A hand lever on a towed aerator swings between two stops on the outside of an end plate. This part is one stop; each machine has two, so 20,000 a year.

- The end plate is 3 mm steel with an 8.5 mm hole for the stop. Behind it there is at least 40 mm of free depth.
- The lever is 6 mm thick. Its inner face runs 6 mm outside the plate's outer face.
- At rest, the lever's edge must stand 4.5 mm from the hole's axis.
- The lever presses on the stop with up to 430 N, square to the pin.
- The lever must not catch on anything nearer the plate than itself.
- The stop must be replaceable and stay tight under vibration, outdoors.

A shouldered stud suits this: it seats on the plate, and a lock nut holds it from behind. In such numbers it is cold headed from C10C steel with a rolled thread, then zinc plated.

The nose is 9 mm in diameter, which puts the lever's edge at 4.5 mm. It reaches 16 mm from the plate, 4 mm past the lever. The hexagonal shoulder is 14 mm across flats and 4 mm high, so the lever clears it by 2 mm and a spanner can hold it.

Behind the shoulder the M8 tail is 15 mm long. Its first 2 mm are necked to 7.2 mm, so the thread ends short of the shoulder and the stud seats flat. The load acts 9 mm out; taken by the neck alone, it gives 430 × 9 / 36.6 = 106 MPa.

CAD program (FreeCAD, mm):

```python
"""Stop pin. Seated on z = 0, with an M8 thread toward -z."""

import math

import FreeCAD as App
import Part
from FreeCAD import Vector

STUD_D, STUD_AF, STUD_COLLAR, STUD_NOSE, STUD_CHAMFER = 9, 14, 4, 12, 0.5
STUD_L = 15
STUD_NECK_D = 7.2
STUD_NECK_L = 2

hex_r = STUD_AF / math.cos(math.pi / 6) / 2
corners = [
    Vector(hex_r * math.cos(i * math.pi / 3), hex_r * math.sin(i * math.pi / 3), 0)
    for i in range(6)
]
collar = Part.Face(Part.makePolygon(corners + corners[:1])).extrude(Vector(0, 0, STUD_COLLAR))

nose = Part.makeCylinder(STUD_D / 2, STUD_NOSE, Vector(0, 0, STUD_COLLAR))
top_edges = [e for e in nose.Edges if e.CenterOfMass.z > STUD_COLLAR + STUD_NOSE - 0.01]
nose = nose.makeChamfer(STUD_CHAMFER, top_edges)

neck = Part.makeCylinder(STUD_NECK_D / 2, STUD_NECK_L, Vector(0, 0, -STUD_NECK_L))
thread = Part.makeCylinder(4, STUD_L - STUD_NECK_L, Vector(0, 0, -STUD_L))

stud = collar.multiFuse([nose, neck, thread])

result = stud
Part.show(result)
```
